The tip forms the end of a fixed 20 mm arcing pin and draws the arc each time a 40 kA breaker opens. Behind it is a copper stem of the same diameter, with a spigot 12 mm across and 12 mm long. A 2.5 mm hole along the spigot's axis, which opens at the stem's sides 2 mm behind the shoulder, lets the air out while the two are brazed. A ring of eight sprung fingers, 19.2 mm across when free, slides over the tip at some 2.6 m/s on closing, pressing with about 60 N each. Measured from the tip's front end, the fingers reach 52 mm back at the far end of their travel. The surroundings are SF6 and its arc products; 900 tips are needed a year.

Arc roots would melt plain copper away, so the tip is tungsten-copper: a tungsten skeleton that holds its shape, filled with copper that conducts. This is pressed, sintered and infiltrated as a slug, then turned from both ends.

It is 54 mm long. The fingers reach 52 mm, so they always slide on this hard material and never cross the joint to the softer stem.

The front edge has an 8 mm radius. It opens the fingers from 19.2 to 20 mm gradually and gives the arc no sharp corner to burn.

At the back a 12.1 mm socket, 12.5 mm deep, takes the spigot. The 0.1 mm on the diameter draws in braze, and the 0.5 mm at the bottom lets the shoulders meet.

The model, in build123d:

```python
"""Arcing tip."""

from build123d import *

Z = Vector(0, 0, 1)
ON_BASE = (Align.CENTER, Align.CENTER, Align.MIN)
CUT = Mode.SUBTRACT
ARC_PIN_D = 20
TIP_L = 54


def outline(points, plane=Plane.XY):
    """A closed outline; a third number rounds that corner."""
    with BuildSketch(plane) as sketch:
        Polygon(*[p[:2] for p in points], align=None)
        for u, v, radius in [p for p in points if len(p) == 3]:
            fillet(sketch.vertices().sort_by_distance((u, v, 0))[0], radius)
    return sketch.sketch


def turn(profile, mode=Mode.ADD):
    """Revolves a profile of (radius, z) about z."""
    revolve(outline(profile, Plane.XZ), Axis.Z, mode=mode)


def boss(d, length, places=((0, 0, 0),), along=Z, mode=Mode.ADD):
    with Locations(*[Plane(Vector(*p), z_dir=along).location for p in places]):
        Cylinder(d / 2, length, align=ON_BASE, mode=mode)


def bore(d, length, places=((0, 0, 0),), along=Z):
    boss(d, length, places, along, CUT)


with BuildPart() as part:
    turn([(0, 0), (ARC_PIN_D / 2, 0, 8), (ARC_PIN_D / 2, TIP_L), (0, TIP_L)])
    bore(12.1, 12.5, [(0, 0, TIP_L)], -Z)

result = part.part
```
